A medicine cabinet stands on four tube legs with castors, and staff push it about when no robot carries it. If a castor catches on a sill, the leg is wrenched backwards. We want a low tie along each side, between the front and rear leg. The legs are upright steel tubes, 32 mm outside, with their centres 582 mm apart. The tie's axis is 125 mm above the floor with the stand parked. The plates over the castors end 20 mm below that axis. A robot 576 mm wide drives between the two sides, whose legs are 720 mm apart. Each joint to a leg must pass 25 N m. The stand is welded and coated, and gets wiped with disinfectant. 400 a year.

A round tube wipes clean and welds well to a round leg. I choose 30 × 2 mm in S235. Its section modulus is 1,155 mm³, so 25 N m gives 22 MPa. It stays 5 mm above the castor plates, and its inner face is 57 mm from the passing robot.

The tube is slightly thinner than the leg, so nearly all of its end lies against the leg's curve, with room for a weld all round. Each end is notched with a 32.5 mm hole saw. The tube is sawn 566 mm long, and the notches reach in to the legs' surfaces, with almost no gap to fill. Its ends reach 8 mm past those surfaces on either side of the leg, but the notches run right through from top to bottom, so it slides along the legs from their open lower ends, or the legs are brought up to it from both ends. It is welded in before the castor plates, which would leave a torch only 5 mm under it.

Once both ends are welded the air inside is trapped and would blow through the last bit of seam. A 4 mm vent hole at mid-length lets it out. It faces down, where water doesn't collect and nobody sees it.

The model, in CadQuery:

```python
"""Side rail: the tie between a front and a rear leg.
The origin lies on its axis at mid-length, 125 mm above the floor; x runs along it and z points up."""

import cadquery as cq

SIDES = (1, -1)
LEG_Y = 291
TUBE_D = 32
TUBE_WALL = 2
RAIL_D = 30
RAIL_SHORT = 8
SADDLE_D = TUBE_D + 0.5
SADDLE_X = LEG_Y + 0.2


def holes(d, places, depth=12, z=0):
    return (
        cq.Workplane("XY", origin=(0, 0, z))
        .pushPoints(places)
        .circle(d / 2)
        .extrude(depth, both=True)
    )


result = (
    cq.Workplane("YZ")
    .circle(RAIL_D / 2)
    .circle(RAIL_D / 2 - TUBE_WALL)
    .extrude(LEG_Y - RAIL_SHORT, both=True)
    .cut(holes(SADDLE_D, [(s * SADDLE_X, 0) for s in SIDES], RAIL_D))  # saddles for the legs
    .cut(holes(4, [(0, 0)], 5, z=-RAIL_D / 2))  # vent for welding
)
```
